Four of these stand between the magnet body and the fixed plate of a spring-applied holding brake. They set its air gap.

- Datum: the magnet body's pole face. Each spacer sits in a counterbore there, 6.5 mm across and 3 deep, at 49.5 mm radius.
- In front of the pole face come the gap, an armature of 5.8 mm and a friction disc of 5 mm; then the plate, which rests on the spacers.
- Gap when new: 0.12 mm, typically within 0.03. Counterbore and disc already use ± 0.02 each, the armature ± 0.005.
- An M4 screw runs through each and pulls with about 2 kN.
- The armature slides along them in slots 6.75 wide, and pushes sideways with 64 N on each when the brake slips at 25 N m. The plate takes the other half of that torque, and passes another 64 N to each spacer's end.
- 80,000 a year.

Length is the size that counts: 3 + 0.12 + 5.8 + 5 = 13.92 mm. The neighbours have used up most of the gap's tolerance, so I hold it to ± 0.005. Parting off can't do that. The spacer is turned and drilled from free-cutting bar, then ground on one end.

Outside it is 6.46 mm, a close slip in the counterbore, with 0.29 mm of play in the armature's slots. The bore is 4.3 mm for the M4 screw. A 0.3 mm chamfer on the inner end helps it into the counterbore and clears the corner there, so it seats flat.

That chamfered end is the weakest section, about 12.5 mm². Under 2 kN it bears 160 MPa, which this steel takes without yielding. The two sideways pushes, from the armature 6 mm and from the plate 13.9 mm away from that end, bend it with 64 × (6 + 13.9) = 1,270 N mm at most. That adds about 90 MPa. The total of 250 MPa is still well below the 400 or so at which drawn bar of this steel yields. With all four sizes at their limits the gap could be out by 0.05, but that is rare.

CAD program (CadQuery, mm):

```python
"""Spacer. Z runs from its end at the plate, at 0, toward the magnet body; the pole face lies at 10.92."""

import cadquery as cq

SLIP = 0.04
BRAKE_L = 28
BRAKE_SEAT = 141
BRAKE_GAP = 0.12
BRAKE_FACE = BRAKE_SEAT - BRAKE_L
SPACER_D, SPACER_BORE, SPACER_SINK = 6.5, 4.3, 3
ARMATURE_T = 5.8
DISC_T = 5
ARMATURE_Z = BRAKE_FACE - BRAKE_GAP - ARMATURE_T
DISC_Z = ARMATURE_Z - DISC_T
SPACER_L = BRAKE_FACE + SPACER_SINK - DISC_Z

spacer = (
    cq.Workplane("XY")
    .circle((SPACER_D - SLIP) / 2)
    .extrude(SPACER_L)
    .faces(">Z")
    .chamfer(0.3)
    .cut(cq.Workplane("XY").circle(SPACER_BORE / 2).extrude(SPACER_L))
)

result = spacer
```
